Design the metal core of a pipe crawler's rubber-treaded wheel. A larger wheel can be bolted to its front. 1,200 a year; wet, gritty use.

Zero is the axle's shoulder, outward positive:
- Axle: 14.96 mm seat ending at 19.7, key 5 x 5 x 18 from 0.5 to 18.5, M6 thread in its end. A washer 20 mm across and 4 mm thick clamps the core.
- The hull's bearing boss, 42 mm across, ends at -1. A rod passes the wheel at -11.
- The large wheel's adapter has a spigot 25.96 mm across and 3 mm long, a 56 mm face, and four M5 screws on a 40 mm circle, which reach 10 mm in. The face seats at 24.
- The rubber, moulded on the core, tapers from 130 mm across at 1 to 108 mm at 23.

The axle's torque peaks at 18 N m.

The key decides the hub's length. 18 N m is 2,400 N at the bore, and over 13 x 2 mm of key that is 92 MPa, which 6061 bears. The hub is 20 mm long and stands 0.3 mm past the axle's end, so the washer clamps the hub and not the axle.

The core is turned from bar, then broached and tapped. Behind the hub, a 44 mm recess lets the rim reach 7 mm back round the bearing boss, with 1 mm clear all round. That widens the wheel without moving it outward.

In front, a 26 mm recess, 4 mm deep, sinks the washer flush and then centres the adapter's spigot. The M5 threads are 11.5 mm deep.

Outside, the core tapers from 86 to 58 mm, roughly following the tread, so there is rubber over its whole slope.

The model, in CadQuery:

```python
"""Wheel core. z runs outward along the axle; the axle's shoulder, the brief's zero, lies at z = 71 (HUB_IN)."""

import cadquery as cq

WHEEL_IN = 64
WHEEL_OUT = 95
HUB_IN = 71
HUB_OUT = 91
CORE_RECESS = 22
CORE_PCD = 40
PITCH = {5: 0.8}


def tapped(body, pcd, count, m, depth, start=0):
    """Blind threads, with the tap drill's hole running on."""
    return (
        body.faces(">Z").workplane(origin=(0, 0, WHEEL_OUT))
        .polarArray(pcd / 2, start, 360, count)
        .hole(round(m - PITCH[m], 2), depth + 2 * PITCH[m])
        .polarArray(pcd / 2, start, 360, count)
        .hole(m, depth)
    )


def keyway(d, width, a, b):
    return cq.Workplane("XY", origin=(0, 0, a)).box(
        d / 2 + 0.4 * width + 0.3, width, b - a, centered=(False, True, False)
    )


CORE_RIM = [(43, WHEEL_IN), (43, WHEEL_IN + 7), (29, WHEEL_OUT - 2), (29, WHEEL_OUT)]


def wheel_core(rim, recess):
    profile = [
        (CORE_RECESS, WHEEL_IN),
        *rim,
        (recess + 0.4, rim[-1][1]),
        (recess, rim[-1][1] - 0.4),
        (recess, HUB_OUT),
        (7.5, HUB_OUT),
        (7.5, HUB_IN + 0.3),
        (7.8, HUB_IN),
        (CORE_RECESS, HUB_IN),
    ]
    return (
        cq.Workplane("XZ")
        .polyline(profile)
        .close()
        .revolve(360, (0, 0), (0, 1))
        .cut(keyway(15, 5, HUB_IN, HUB_OUT))
    )


def make_wheel_core():
    core = wheel_core(CORE_RIM, 13)
    return tapped(core, CORE_PCD, 4, 5, 11.5, start=45)


result = make_wheel_core()
```
